- Takes the motor's torque into a hydraulic gear pump and turns an equal gear at 21 mm centres.
- Datum: own axis; the toothed part runs from z = 0 to 17.
- The pair should sweep 3.9 to 4.5 cm³ a turn in bores of 24.5 mm.
- Bushes of 12.01 to 12.04 bore start 1 mm beyond each side of the teeth and are 12 long. Wanted play: 0.02 to 0.06. A wall closes the rear at z = -14.
- A lip seal for a 12 mm shaft, at z = 42.5 to 49.5, is pushed on over the shaft end.
- Coupling hub: 12 H7, beyond z = 53; shaft end at z = 77. Key 4 x 4 x 20, DIN 6885.
- Oil at 250 bar pushes the teeth sideways with up to 10.4 kN. Torque 16 N m, 40 N m in a jam.
- Runs at up to 1,800 rpm in mineral oil; 30,000 a year.

Twelve teeth of module 1.75 fit the 21 mm centres. At 25 degrees, 12 is the fewest that avoids undercut, and few tall teeth carry the most oil: 3.98 cm³ a turn. The tips are 24.46 mm, close to the wall.

Gear and shaft are one piece of 20MnCr5, hobbed, case-hardened and ground. The 16.6 mm root stands above the journals, so the hob runs out freely.

Each journal takes 5.2 kN about 7 mm from the gear's side. That bends the 11.99 mm section with 36 N m, or 215 MPa, so the shoulder has a ground 0.8 mm fillet. It ends before the bush begins. The rear journal is 13.6 mm long and stays off the wall.

The whole shaft is ground to 11.98 to 11.99 mm, which suits bushes, lip and hub alike. A 30 degree lead-in spares the lip at the shaft's end. The keyseat's edges could still cut it, so the seal goes on over a fitting sleeve that covers them. The keyseat is milled before hardening and 0.03 mm narrow, to hold the key.

The part in build123d (millimetres):

```python
"""Drive gear."""

import math
from build123d import *

MODULE, TEETH, PRESSURE_ANGLE, BACKLASH = 1.75, 12, 25, 0.1
GEAR_W, ROOT_FILLET = 17, 0.6
CENTRES = MODULE * TEETH
CHAMBER_D = CENTRES + 2 * MODULE
TIP_D = CHAMBER_D - 0.04  # running in, the tips cut their own track on the inlet side
ROOT_D = CENTRES - 2.5 * MODULE
SHAFT_NOMINAL, SHAFT_OUT = 12, 28
SHAFT_D = SHAFT_NOMINAL - 0.01  # ground to 11.98 to 11.99, for a metric H7 hub
LEAD_ANGLE, SHAFT_LEAD = 30, 1.5  # lead-in for the seal's lip, ISO 6194
JOURNAL_L, JOURNAL_LEAD, JOURNAL_FILLET = 13.6, 0.6, 0.8
CENTRE_D, CENTRE_MOUTH, CENTRE_DEPTH = 2, 5, 5  # centre holes, 60 degrees
KEY_W = 4
KEY_L = 20
KEY_DEPTH = 2.5
KEY_BACK = 2
KEYSEAT_W = KEY_W - 0.03  # P9
BODY_L = 45
FLANGE_T = 18
SHAFT_END = (BODY_L + GEAR_W) / 2 + FLANGE_T + SHAFT_OUT
KEY_Z = SHAFT_END - KEY_BACK - KEY_L / 2
LEAD_SLOPE = math.tan(math.radians(LEAD_ANGLE))


def polar(r, degrees):
    return Vector(r, 0).rotate(Axis.Z, degrees)


def point(d):
    """Length of a 140 degree drill point."""
    return d / 2 * math.tan(math.radians(20))


def teeth():
    """Involute teeth, the first one along +x."""
    alpha = math.radians(PRESSURE_ANGLE)
    base = CENTRES / 2 * math.cos(alpha)
    half = (math.pi * MODULE - BACKLASH) / 2 / CENTRES + math.tan(alpha) - alpha
    unroll = math.sqrt((TIP_D / 2 / base) ** 2 - 1)
    flank = [(base * math.hypot(1, t), math.degrees(half - t + math.atan(t))) for t in (unroll * k / 8 for k in range(9))]
    with BuildSketch() as tooth:
        with BuildLine():
            for way in (1, -1):
                side = Spline(*(polar(r, way * a) for r, a in flank))
                Line((0, 0), side @ 0)
            ThreePointArc(side @ 1, (TIP_D / 2, 0), polar(*flank[-1]))
        make_face()
    with BuildSketch() as sketch:
        Circle(ROOT_D / 2)
        with PolarLocations(0, TEETH):
            add(tooth.sketch)
        fillet([v for v in sketch.vertices() if Vector(v).length < ROOT_D / 2 + 0.01], ROOT_FILLET)
    return sketch.sketch


def journal(length, lead):
    """From the gear's side: ground fillet, journal, lead-in and centre hole."""
    r = SHAFT_D / 2
    cone = (CENTRE_MOUTH - CENTRE_D) / 2 / math.tan(math.radians(30))
    with BuildPart() as part:
        with BuildSketch(Plane.XZ):
            with BuildLine():
                Polyline((r, JOURNAL_FILLET), (r, length - lead), (r - lead * LEAD_SLOPE, length), (CENTRE_MOUTH / 2, length), (CENTRE_D / 2, length - cone),
                         (CENTRE_D / 2, length - CENTRE_DEPTH), (0, length - CENTRE_DEPTH - point(CENTRE_D)), (0, 0), (r + JOURNAL_FILLET, 0))
                RadiusArc((r + JOURNAL_FILLET, 0), (r, JOURNAL_FILLET), JOURNAL_FILLET)
            make_face()
        revolve(axis=Axis.Z)
    return part.part


def gear(top, lead):
    """A gear from z = 0 to GEAR_W, in one piece with its journals; the upper one ends at top."""
    with BuildPart() as part:
        extrude(teeth(), GEAR_W, dir=(0, 0, 1))
        with Locations((0, 0, GEAR_W)):
            add(journal(top - GEAR_W, lead))
        add(journal(JOURNAL_L, JOURNAL_LEAD), rotation=(180, 0, 0))
    return part.part


with BuildPart() as drive:
    add(gear(SHAFT_END, SHAFT_LEAD))
    with BuildSketch(Plane.YZ.offset(SHAFT_NOMINAL / 2 - KEY_DEPTH)):
        with Locations((0, KEY_Z)):
            SlotOverall(KEY_L, KEYSEAT_W, rotation=90)
    extrude(amount=KEY_W, mode=Mode.SUBTRACT)

result = drive.part
```
